The gear case of a robot wrist is open on one side and needs closing oil-tight. Take the case's joint face as zero, and x from the tilt axis toward the forearm. The face is a rim 18 mm wide whose outside is a 126 mm radius about the tilt axis, runs on at ±126 mm to x 190 and narrows to ±71 mm at x 360, with the corners there rounded by 150 and 36 mm. It has M6 threads at 118 mm radius, every 45° round the front half, and at (110, ±118), (225, ±106), (305, ±80) and (352, ±28). A gasket takes up 0.8 mm. Inside, a wheel of 105.5 mm radius stands out 23 mm, another of 77.5 mm about x 126 46 mm, and a bearing plate (x 77 to 286, up to 93 mm either side) 56 mm. The plate's 16 mm screw heads at (89, ±81), (185, ±68) and (274, ±48) stand out 66 mm, and its middle (x 92 to 250, up to 60 mm either side) 73 mm. The case needs filling and draining, and the 118 kg wrist is set down on this part. Coolant splashes it. Yearly need: 800.

The gears need little depth in front and a lot under the bearing plate, so I give the cover two levels: a shallow pan that ends 31 from the joint and a deep one that ends 80 from it. One deep pan all over would carry 49 mm of empty height under the big wheel.

A shape like this suits a sand casting in A356, with tapered walls 4 to 5 thick and a 30 radius round the deep pan's edge. The gaps inside are 3 over the wheel, 2.2 round its rim, 2 over the plate and 1.7 between the plate's two front screw heads and the pan's rounded edge. All but the first are small for a sand casting and want measuring on the first ones.

The flange is 12 thick for a stiff joint. At each of the 13 screws a 20 mm scallop cuts it to 7, so that the head has a flat seat and the tool has room. Two bosses with M16 × 1.5 threads, one near each end, take the oil plugs. While the wrist stands on the cover, the deep pan keeps 49 mm of oil below them, so drain it with the wrist straight above the forearm, by the plug at x 328, and open the other to let air in. The joint face is machined.

CAD program (build123d, mm):

```python
"""Gear cover, open side up. x and y count from the tilt axis; the case's joint face lies at z = -137, not at zero."""

import functools
from math import cos, radians, sin
from build123d import *

def ring_of(radius, angles, centre=(0, 0)):
    return [(centre[0] + radius * cos(radians(a)), centre[1] + radius * sin(radians(a))) for a in angles]


def both_sides(*spots):
    return [(x, side * y) for x, y in spots for side in (1, -1)]


ROOT_R = 2
CLEARANCE_HOLE = {3: 3.4, 4: 4.5, 5: 5.5, 6: 6.6, 8: 9, 10: 11, 12: 13.5}
CHEEK_R = 126
RIM_Z = -137
RIM_W = 18
CHEEK_KNEE, CHEEK_TAIL, KNEE_R, TAIL_R = 190, (360, 71), 150, 36
COVER_SCREW_R, FRONT_SCREW_ANGLES = CHEEK_R - 8, range(90, 271, 45)
SIDE_SCREWS = {(110, COVER_SCREW_R): 90, (225, 106): 72, (305, 80): 72, (352, 28): 0}  # each with the way out of the rim
COVER_SCREWS = ring_of(COVER_SCREW_R, FRONT_SCREW_ANGLES) + both_sides(*SIDE_SCREWS)
GASKET_T, GASKET_SQUEEZE, COVER_T, COVER_WALL, COVER_SEAT_T = 1, 0.2, 12, 5, 7
COVER_Z = RIM_Z - GASKET_T + GASKET_SQUEEZE
SCALLOP_D, SCALLOP_OUT = 20, 4.5  # each screw of the gear cover sits in a scallop that opens the rim
SCALLOP_WAYS = [*FRONT_SCREW_ANGLES, *[side * angle for angle in SIDE_SCREWS.values() for side in (1, -1)]]
SCALLOPS = [ring_of(SCALLOP_OUT, (angle,), spot)[0] for spot, angle in zip(COVER_SCREWS, SCALLOP_WAYS)]
SHALLOW_PAN_Z, FLOOR_Z, PAN_EDGE_R = -168, -217, 30
DEEP_PAN, DEEP_PAN_R = [(30, 36), (62, 102), (130, 102), (308, 68)], (45, 36, 90, 36)
OIL_PLUGS, OIL_PLUG_Z = [(-60, 0), (328, 0)], -175


def figure(points, plane=Plane.XY, radii=None):
    """A polygon on a plane; radii rounds the corners that it names by their index."""
    with BuildSketch(plane) as sketch:
        with BuildLine():
            Polyline(*points, close=True)
        make_face()
        for index, radius in (radii or {}).items():
            fillet(sketch.vertices().sort_by_distance((*points[index], 0))[0], radius)
    return sketch.sketch


def mirrored(points):
    """A half outline and its image in the first axis, as one loop."""
    return [*points, *[(u, -v) for u, v in reversed(points) if v]]


def lathe(*points, radii=None, mode=Mode.ADD):
    """Revolves an outline of (radius, z) about z."""
    revolve(figure(points, Plane.XZ, radii), Axis.Z, mode=mode)


def bore(spots, d, start, end, plane=Plane.XY, lead_in=0):
    """Round holes from start to end along the plane's normal, with a chamfer at the mouth."""
    way = 1 if end > start else -1
    mouth = [(d / 2 + lead_in, start), (d / 2, start + way * lead_in)] if lead_in else [(d / 2, start)]
    with BuildPart() as hole:
        lathe((0, start), *mouth, (d / 2, end), (0, end))
    add([plane.location * Pos(*spot) * hole.part for spot in spots], mode=Mode.SUBTRACT)


def ridges(part, least=12):
    """The edges at which two faces of a part meet at more than the least angle."""
    faces = {}
    for face in part.faces():
        for edge in face.edges():
            faces.setdefault(edge, []).append(face)
    return [edge for edge, pair in faces.items() if len(pair) == 2 and pair[0].normal_at(edge @ 0.5).get_angle(pair[1].normal_at(edge @ 0.5)) > least]


def ridges_at(part, level, axis=Axis.Z):
    return ShapeList(ridges(part, 30)).filter_by(Plane(origin=axis.position, z_dir=axis.direction)).filter_by_position(axis, level - 0.01, level + 0.01)


def cheek_outline(z, inset=0):
    with BuildSketch(Plane.XY.offset(z)) as sketch:
        add(figure(mirrored([(0, CHEEK_R), (CHEEK_KNEE, CHEEK_R), CHEEK_TAIL]), radii={1: KNEE_R, 2: TAIL_R, 3: TAIL_R, 4: KNEE_R}))
        Circle(CHEEK_R)
        if inset:
            offset(amount=-inset)
    return sketch.sketch


def deep_pan_outline(z, inset):
    with BuildSketch(Plane.XY.offset(z)) as sketch:
        add(figure(mirrored(DEEP_PAN), radii=dict(enumerate(DEEP_PAN_R + DEEP_PAN_R[::-1]))))
        if inset:
            offset(amount=-inset)
    return sketch.sketch


@functools.cache
def gear_cover_skin(stock=0):
    """A flange, a shallow pan under the big wheel and a deep pan under the bearing plate."""
    top, under = COVER_Z + stock, COVER_Z - COVER_T
    with BuildPart() as cover:
        loft([cheek_outline(under, 0.4), cheek_outline(top)], ruled=True)
        loft([cheek_outline(SHALLOW_PAN_Z, RIM_W - COVER_WALL + 2), cheek_outline(under, RIM_W - COVER_WALL)], ruled=True)
        loft([deep_pan_outline(FLOOR_Z, 2), deep_pan_outline(under, -1)], ruled=True)
        fillet(cover.faces().sort_by(Axis.Z)[0].edges(), PAN_EDGE_R)
        fillet(ridges_at(cover.part, SHALLOW_PAN_Z) + cover.faces().filter_by(Plane.XY).sort_by(Axis.Z)[-2].inner_wires()[0].edges(), ROOT_R)
        with Locations(*[(*spot, OIL_PLUG_Z - stock) for spot in OIL_PLUGS]):
            Cone(14, 15.5, under - OIL_PLUG_Z + stock, align=(Align.CENTER, Align.CENTER, Align.MIN))
    return cover.part


@functools.cache
def gear_cover_room():
    with BuildPart() as room:
        loft([deep_pan_outline(FLOOR_Z + COVER_WALL, COVER_WALL + 2), deep_pan_outline(COVER_Z - COVER_T + 3, COVER_WALL - 1)], ruled=True)
        fillet(room.faces().sort_by(Axis.Z)[0].edges(), PAN_EDGE_R - COVER_WALL)
        loft([cheek_outline(SHALLOW_PAN_Z + COVER_WALL, RIM_W + 0.4), cheek_outline(COVER_Z, RIM_W)], ruled=True)
        fillet(ridges_at(room.part, SHALLOW_PAN_Z + COVER_WALL), ROOT_R)
    return room.part


with BuildPart() as cover:
    add(gear_cover_skin())
    add(gear_cover_room(), mode=Mode.SUBTRACT)
    bore(COVER_SCREWS, CLEARANCE_HOLE[6], COVER_Z, SHALLOW_PAN_Z)
    bore(SCALLOPS, SCALLOP_D, SHALLOW_PAN_Z, COVER_Z - COVER_SEAT_T)
    bore(OIL_PLUGS, 16, OIL_PLUG_Z, COVER_Z)

result = cover.part
```
